This piece sits on the back of a forearm 60 mm wide and anchors four push rods of a hand exoskeleton. We need 40 a year.

Datum: a level plane, X toward the fingers. Four balls of 15.4 mm have their centres 6.4 mm above it, at (12, −18.75), (−12, −6.25), (12, 6.25) and (−12, 18.75). Each ball comes as two halves, put in from above one after the other; a tenon on the rod then goes in between them and keeps them 1.2 mm apart, which makes up the 15.4 mm. Its rod leaves upward through a foot about 9 mm thick, pitches at least 30° each way and swings 15° sideways. Each rod pushes or pulls with up to 50 N.

Two pegs on each ball, 4.2 mm thick, lie 3.7 mm below its centre and reach 6.8 mm out to either side. They must land on something after about 6° of sideways lean, but never limit pitch or swing.

A strap 20 × 1.5 mm holds the piece on, and 5 mm of foam lines its underside. Stay within 70 × 80 mm. It is used indoors.

Forty a year, with a hollow that follows the wearer's arm, points to printing. PLA goes base down, with supports in the hollow and the strap slots.

The block is 53.5 × 64 × 16 mm, with a hollow 52 mm wide and 9 mm deep.

Each ball sits in a shallow dish between four petals, each 32° wide. Their lips end 3.6 mm above the ball's centre and reach 0.5 mm over the ball, so a pull cannot lift it out. That height leaves the rod's foot room to pitch. The side slots are open down to the top face, where the pegs land when the rod leans. The petals' inside radius of 7.9 mm clears the peg tips at 6.8 mm. In front and behind, walls 4.5 mm high tie the petals in pairs against spreading.

On each side the strap passes round a bar 4 mm thick and 6 mm high between two slots. At 29 mm the slots take the 20 mm tape easily, and a rounded channel behind the bar leads it round.

The model, in CadQuery:

```python
"""Wrist block. Origin in the middle of the top face."""

from math import asin, cos, radians, sin, sqrt, tan
import cadquery as cq

EDGE = 0.4  # broken edges and lead-ins on printed pieces
BLOCK_L, BLOCK_W, BLOCK_H = 53.5, 64, 16
HOLLOW_W, HOLLOW_H = 52, 9  # the hollow that sits on the forearm
SLOT_X, SLOT_L = -1.5, 29
UPPER_SLOT_H, UPPER_SLOT_DOWN, UPPER_SLOT_R = 3.4, 3.3, 1  # height, centre below the top face, and corners
LOWER_SLOT_H, LOWER_SLOT_DOWN = 2.6, 12.3
BAR_T, CHANNEL_W, CHANNEL_R = 4, 3, 2.5  # a rounded channel leads the strap round a bar between the two slots
SOCKET_X, SOCKET_PITCH = 12, 12.5  # two rows in a zigzag
SOCKET_R, PETAL_R, PETAL_ANGLE = 7.9, 12.8, 32
PETAL_TOP, PETAL_LIP = 3.6, 3.3  # above the ball's centre; the lip reaches 0.5 over the ball
GUSSET = 1.7  # at the inside of a petal's foot; the pegs pass over it at any swing
SILL_H = 4.5  # a wall ties the roots of the two front petals, and another those of the two rear ones
BALL_UP = 6.4  # the ball's centre above the top face
FINGERS = ["index", "middle", "ring", "little"]
SOCKETS = {finger: (SOCKET_X * (-1) ** k, SOCKET_PITCH * (k - 1.5)) for k, finger in enumerate(FINGERS)}


def socket():
    """Four petals about the ball's centre, whose lips reach over its equator, and the two walls that tie them in pairs."""
    lip = (sqrt(SOCKET_R**2 - PETAL_LIP**2), PETAL_LIP)
    foot, crown = (sqrt(PETAL_R**2 - BALL_UP**2), -BALL_UP), (sqrt(PETAL_R**2 - PETAL_TOP**2), PETAL_TOP)
    half = asin(PETAL_LIP / SOCKET_R) / 2
    cup = (
        cq.Workplane("XZ")
        .moveTo(SOCKET_R, 0)
        .lineTo(SOCKET_R, GUSSET - BALL_UP)
        .lineTo(SOCKET_R - GUSSET, -BALL_UP)
        .lineTo(*foot)
        .threePointArc((PETAL_R, 0), crown)
        .lineTo(lip[0] + PETAL_TOP - PETAL_LIP, PETAL_TOP)
        .lineTo(*lip)
        .threePointArc((SOCKET_R * cos(half), SOCKET_R * sin(half)), (SOCKET_R, 0))
        .close()
        .revolve(360, (0, 0, 0), (0, 1, 0))
    )
    spread, near, far = tan(radians(45 - PETAL_ANGLE / 2)), SOCKET_R / 2, 2 * PETAL_R
    for direction, floor in ((90, -BALL_UP), (0, SILL_H - BALL_UP)):  # the slots at the sides, and those over the walls
        gap = (
            cq.Workplane("XY", origin=(0, 0, floor))
            .polyline([(near, near * spread), (near, -near * spread), (far, -far * spread), (far, far * spread)])
            .close()
            .extrude(2 * PETAL_R)
        )
        for angle in (direction, direction + 180):
            cup = cup.cut(gap.rotate((0, 0, 0), (0, 0, 1), angle))
    return cup


petals = socket()
roof, floor = UPPER_SLOT_H / 2 - UPPER_SLOT_DOWN, -LOWER_SLOT_H / 2 - LOWER_SLOT_DOWN

block = (
    cq.Workplane("YZ")
    .moveTo(-BLOCK_W / 2, 0)
    .lineTo(-BLOCK_W / 2, -BLOCK_H)
    .lineTo(-HOLLOW_W / 2, -BLOCK_H)
    .threePointArc((0, HOLLOW_H - BLOCK_H), (HOLLOW_W / 2, -BLOCK_H))
    .lineTo(BLOCK_W / 2, -BLOCK_H)
    .lineTo(BLOCK_W / 2, 0)
    .close()
    .extrude(BLOCK_L / 2, both=True)
    .edges()
    .chamfer(EDGE)
)

upper_slot = (
    cq.Workplane("XZ", origin=(SLOT_X, BLOCK_W / 2, -UPPER_SLOT_DOWN))
    .rect(SLOT_L, UPPER_SLOT_H)
    .extrude(BAR_T)
    .edges("|Y")
    .fillet(UPPER_SLOT_R)
)
lower_slot = (
    cq.Workplane("XZ", origin=(SLOT_X, BLOCK_W / 2, -LOWER_SLOT_DOWN))
    .slot2D(SLOT_L, LOWER_SLOT_H)
    .extrude(BAR_T)
)
channel = (
    cq.Workplane("YZ", origin=(SLOT_X, BLOCK_W / 2 - BAR_T - CHANNEL_W / 2, (roof + floor) / 2))
    .rect(CHANNEL_W, roof - floor)
    .extrude((SLOT_L - LOWER_SLOT_H) / 2, both=True)
    .edges("|X and <Y")
    .fillet(CHANNEL_R)
)
for cutter in (upper_slot, lower_slot, channel):
    block = block.cut(cutter).cut(cutter.mirror("XZ"))

ball = cq.Workplane("XY").sphere(SOCKET_R)
for x, y in SOCKETS.values():
    block = block.cut(ball.translate((x, y, BALL_UP)))
for x, y in SOCKETS.values():
    block = block.union(petals.translate((x, y, BALL_UP)))

result = block
```
